The gun carriage of a painting robot runs along a boom. If its control fails, a rubber buffer at each end must catch it. This part holds one buffer.

Datum: the boom's top face and the plane on which the buffer seats.

- Buffer: 20 mm in diameter, 20 mm long, with an M6 stud 10 mm long. Its axis is level, 35 mm above the boom, and points at the carriage.
- The boom has two M6 threads on its centreline, 30 and 48 mm behind the buffer's seat, in a land 10 mm deep.
- The drive can press the carriage against the buffer with 800 N.
- The part must come off so that the carriage can be slid from its rail.
- Rain and paint mist.
- Needed: 60 a year.

I fold a 40 mm wide strip of 6 mm 304 into an angle. The foot points away from the carriage, because that is where the boom's threads are, and 6.6 mm holes let two screws hold it.

The upright is 47 mm high, 12 mm above the buffer's axis, so the whole 20 mm rubber face has metal behind it. The buffer screws into a tapped M6 hole. Six millimetres of thread is one diameter, and no nut is needed.

With 800 N at 35 mm, the foot tries to lift at its front edge. Its weakest section is at the first screw hole. There the moment is 800 × 32 = 25.6 N·m on a modulus of 33.4 × 6² / 6 = 200 mm³, or 128 MPa. The yield of 304 is about 205 MPa. In 4 mm sheet the same section would reach about 295 MPa and bend.

CAD program (CadQuery, mm):

```python
"""Carriage stop."""

import cadquery as cq

BEAM_H = 35
BEAM_Z = 1000
BEAM_TOP = BEAM_Z + BEAM_H
GUIDE_H = 30
BAR_H = 35
BOOM_Z = BEAM_TOP + GUIDE_H + BAR_H
BOOM_H = 80
BOOM_TOP = BOOM_Z + BOOM_H
CARRIAGE_T = 10
CARRIAGE_Z = BOOM_TOP + GUIDE_H
STOP_T, STOP_SCREWS = 6, (30, 48)
CLEAR = {3: 3.4, 4: 4.5, 5: 5.5, 6: 6.6, 8: 9, 10: 11, 12: 13, 16: 17.5}
BEND = 1.5  # inside radius of a bend, in thicknesses

high = CARRIAGE_Z + CARRIAGE_T / 2 - BOOM_TOP
top = high + 12
end = STOP_SCREWS[-1] + 12
bend_r = (BEND + 1) * STOP_T

stop = (
    cq.Workplane("XZ")
    .moveTo(0, top)
    .lineTo(0, bend_r)
    .tangentArcPoint((bend_r, 0), relative=False)
    .lineTo(end, 0)
    .lineTo(end, STOP_T)
    .lineTo(bend_r, STOP_T)
    .tangentArcPoint((STOP_T, bend_r), relative=False)
    .lineTo(STOP_T, top)
    .close()
    .extrude(20, both=True)
    .copyWorkplane(cq.Workplane("YZ"))
    .moveTo(0, high)
    .circle(6 / 2)
    .cutBlind(STOP_T)
    .copyWorkplane(cq.Workplane("XY"))
    .pushPoints([(x, 0) for x in STOP_SCREWS])
    .circle(CLEAR[6] / 2)
    .cutBlind(STOP_T)
)

result = stop
```
